- A 38.5 kg bench machine is lifted by two recessed grips, one in each side wall. The wall is 1.5 mm steel and would flex behind the grip. This part backs it up from inside.
- Load: 378 / 2 = 189 N upwards per grip. Fingers may press up to 20 mm inside the wall's outer face.
- Datum: the grip's middle, on the wall's outer face.
- The grip is 96 mm wide. Its pocket fills the wall up to 18 mm above the datum. Four 2.9 mm tapping screws go in from inside, 23 mm above it, at ±12 and ±36 mm along the wall. Their heads need driver access.
- Free room on the wall: from 18 to 40 mm above the datum, and 125 mm to either side.
- An electrics plate stands 22.5 mm inside the wall's inner face.
- Dry inside the case. Two per machine, 600 a year.

What the thin wall lacks is depth, so an angle does the job: one leg flat on the wall, the other standing into the case. It is laser-cut from 1.5 mm DC01, folded once, spot welded to the wall and powder coated with it.

- **Standing leg, 20 mm.** It alone has 1.5 × 20³ / 12 = 1,000 mm⁴ against bending out of the wall's plane. A 20 mm strip of bare wall has 20 × 1.5³ / 12 = 5.6 mm⁴. It ends 2.5 mm short of the electrics plate.
- **Leg at the top.** The pocket is below, and the fold there leaves 13.5 mm from the screws' axes to the leg, enough for a driver.
- **Length, 244 mm.** It spreads the pull over almost the whole depth of the wall instead of the 96 mm behind the grip.
- **Four 3.4 mm holes.** The grip's screws pass through the angle, so they pull on it as well as on the wall.

The part in CadQuery (millimetres):

```python
"""Stiffener. The origin is the grip's middle on the wall's outer face; x runs along the wall, y up, z out of the case."""

import cadquery as cq

T = 1.5
FLANGE = 20
GRIP_SCREWS, STIFFENER_L = [(x, 23) for x in (-36, -12, 12, 36)], 244

result = (
    cq.Workplane("YZ")
    .moveTo(18.4, -T)
    .lineTo(38 - 2 * T, -T)
    .tangentArcPoint((2 * T, -2 * T))
    .lineTo(38, -T - FLANGE)
    .lineTo(38 - T, -T - FLANGE)
    .lineTo(38 - T, -3 * T)
    .tangentArcPoint((-T, T))
    .lineTo(18.4, -2 * T)
    .close()
    .extrude(STIFFENER_L / 2, both=True)
    .copyWorkplane(cq.Workplane("XY"))
    .pushPoints(GRIP_SCREWS)
    .hole(3.4)
)
```
